- Closes a drone's slide-in battery, holds its socket and locks it in the aircraft.
- Datum: centre line, front end and rim of the case; y rearward, z up.
- Case: 76.4 mm wide to y = 149, then 90.6 mm to y = 186; wall 1.2 mm.
- Ceiling in the aircraft: z = 1.7 over the narrow part.
- A board 84 mm wide inside rises to z = 2.9 at y = 175.
- Socket: 15.5 x 8.1 x 16 mm long, front at y = 148, centre at z = 12.2. The plug covers its first 7 mm. Its straps go down into the case.
- Catches on the aircraft: front faces at y = 124.5, inner edges 45.8 mm either side, z = 16.7 to 26.7. Thumbs reach in from y = 129 back.
- Pull to hold: 15 N rearward.
- 150 a year.

Cover, socket holder and lock can be one piece if it is sintered, since hood and clips would need slides in a mould. PA12 also bends well enough for the clips.

Over the narrow part the lid is 1.2 mm thick and clears the ceiling by 0.5 mm. At the rear it rises to z = 5.2 and is hollow below, with 0.5 mm above the board. A lip 1.5 mm deep along the sides and the rear centres it in the case for bonding. Sintered pieces of this length can each be 0.5 mm out, and with only 0.1 mm of room the lip might not enter the case, so it has 0.5 mm at its rear end and 0.3 mm elsewhere. Across the front end there is no lip: it would need 1 mm of room there, and would then hang over the cells, which swell. Lid and case are bonded with their steps at y = 149 flush, which leaves up to 0.9 mm of difference to the front end; at least 0.3 mm of the wall's thickness still meets the lid there.

A hood grips the rear 7 mm of the socket and leaves the front free for the plug. Behind it a shaft leads the straps down.

Each clip is 2.6 mm thick and runs forward from a post. Its barb overlaps the catch by 1.2 mm. Bending it that far takes about 5 N at the barb and roughly 10 N at a thumb nearer the post. The barb's square rear face carries the pull.

CAD program (build123d, mm):

```python
"""Battery lid, in the aircraft's coordinates: the brief's datum lies at y = -68, z = 77.3."""

from build123d import *

REAR_Z = 70
WALL = 1.8
PLAY = 0.2  # round sintered pieces
BAY_Y = 81
ROOT_H = 18
DECK_Z = REAR_Z + ROOT_H / 2
PANEL_Y = 70
LIP_ROOM = (0.3, 0.5)  # between the lid's lip and the sintered case: at the sides, at the rear end
PACK_WALL = 1.2
PACK_PLAY = 0.5
PACK_Y = (-68, 118)
PACK_TOP = DECK_Z - PACK_PLAY  # the cells have a tenth of their height to swell into
PACK_W, GRIP_W, GRIP_TOP, GRIP_R = 76.4, 90.6, 82.5, 7
LID_LIP = (0.9, 1.5)  # thickness, depth
BMS = (84, 27, 1.6)
CLIP_T_X, CLIP_Y, CLIP_Z, CLIP_ROOT_Y = (42.7, 45.3), (52, 90), (88, 106), 85
BARB = 1.7
BARB_Y = 56
BARB_Z = (95, 103)
PLUG_Z = 89.5
PLUG = (15.5, 16, 8.1)
MOUNT_H = 8
PLUG_Y = PANEL_Y + 2 + MOUNT_H  # the plug floats on two rubber mounts
ADD = Mode.ADD
CUT = Mode.SUBTRACT


def block(xs, ys, zs, mode=ADD, r=0):
    """A block between bounds, with upright edges of radius r. One number stands for a centred size."""
    (x0, x1), (y0, y1), (z0, z1) = (sorted(s) if isinstance(s, tuple) else (-s / 2, s / 2) for s in (xs, ys, zs))
    with BuildSketch(Plane.XY.offset(z0)) as base:
        with Locations(((x0 + x1) / 2, (y0 + y1) / 2)):
            RectangleRounded(x1 - x0, y1 - y0, r) if r else Rectangle(x1 - x0, y1 - y0)
    extrude(Plane.XY.offset(z0) * base.sketch_local, z1 - z0, dir=(0, 0, 1), mode=mode)


def prism(points, span, mode=ADD, axis="Z", radii=None):
    """An outline on the two other axes, extruded along an axis over span. radii rounds corners by their number."""
    low, high = sorted(span) if isinstance(span, tuple) else (-span / 2, span / 2)
    plane = {"X": Plane.YZ.offset(low), "Y": Plane.XZ.offset(-high), "Z": Plane.XY.offset(low)}[axis]
    extrude(plane * outline(points, radii), high - low, dir=plane.z_dir, mode=mode)


def outline(points, radii=None):
    with BuildSketch() as shape:
        with BuildLine():
            Polyline(*points, close=True)
        make_face()
        for k, r in (radii or {}).items():
            fillet(shape.vertices().sort_by_distance((*points[k], 0))[0], r)
    return shape.sketch


def mirrored(half):
    """A closed outline from its half at positive x."""
    return [*half, *[(-x, y) for x, y in reversed(half) if x]]


GRIP_Y = BAY_Y
LID_Z = PACK_TOP - PACK_WALL
HOOD_Y = (PLUG_Y + 9, PLUG_Y + PLUG[1] + 9)


def pack_plan(wall, zs, mode=ADD, rear=0):
    """The battery seen from above: a body that fills the bay, and a wider grip behind it. rear sets the rear end further in."""
    w, g = PACK_W / 2 - wall, GRIP_W / 2 - wall
    prism(mirrored([(w, PACK_Y[0] + wall), (w, GRIP_Y + wall), (g, GRIP_Y + wall), (g, PACK_Y[1] - wall - rear)]), zs, mode,
          radii={0: 2.5 - wall, 7: 2.5 - wall, 3: GRIP_R - wall, 4: GRIP_R - wall})


inner, outer = CLIP_T_X
with BuildPart() as lid:
    pack_plan(0, (LID_Z, GRIP_TOP))
    chamfer(lid.edges().group_by(Axis.Z)[-1].filter_by(lambda e: e.center().Y > GRIP_Y + 1), 0.8)
    block(100, (PACK_Y[0], GRIP_Y), (PACK_TOP, GRIP_TOP), CUT)
    pack_plan(PACK_WALL + LIP_ROOM[0], (LID_Z - LID_LIP[1], LID_Z), rear=LIP_ROOM[1] - LIP_ROOM[0])  # the lip that locates it in the case
    pack_plan(PACK_WALL + LIP_ROOM[0] + LID_LIP[0], (LID_Z - LID_LIP[1], LID_Z), CUT, LIP_ROOM[1] - LIP_ROOM[0])
    block(PACK_W, (PACK_Y[0], PACK_Y[0] + 4), (LID_Z - LID_LIP[1], LID_Z), CUT)  # no lip across the front end, over the cells
    block(BMS[0] + 2 * PLAY, (GRIP_Y + 3, PACK_Y[1] - 4), (LID_Z, GRIP_TOP - WALL), CUT, 3)
    block(PLUG[0] + 3.4, HOOD_Y, (GRIP_TOP - WALL, PLUG_Z + PLUG[2] / 2 + 1.7))  # the socket's hood
    block(PLUG[0] + 2 * PLAY, (PLUG_Y, PLUG_Y + PLUG[1]), (PLUG_Z - PLUG[2] / 2 - PLAY, PLUG_Z + PLUG[2] / 2 + PLAY), CUT)
    block(PLUG[0] - 2, (PLUG_Y + PLUG[1], HOOD_Y[1] - 1.5), (LID_Z, PLUG_Z + PLUG[2] / 2), CUT)
    for side in (-1, 1):  # spring clips
        prism([(CLIP_Y[1], GRIP_TOP - 1), (CLIP_Y[1], CLIP_Z[1] - 3), (CLIP_ROOT_Y, CLIP_Z[1]), (CLIP_Y[0], CLIP_Z[1] - 2), (CLIP_Y[0], BARB_Z[0] - 1),
               (CLIP_ROOT_Y - 14, BARB_Z[0] - 1), (CLIP_ROOT_Y - 3, CLIP_Z[0]), (CLIP_ROOT_Y - 3, GRIP_TOP - 1)], (side * inner, side * outer), axis="X", radii={1: 3, 2: 3})
        block((side * (inner - 2), side * inner), (CLIP_ROOT_Y, CLIP_Y[1]), (GRIP_TOP - 1, CLIP_Z[1] - 6))
        prism([(side * outer, CLIP_Y[0]), (side * (outer + BARB), BARB_Y - 0.8), (side * (outer + BARB), BARB_Y), (side * outer, BARB_Y)], BARB_Z)

result = lid.part
```
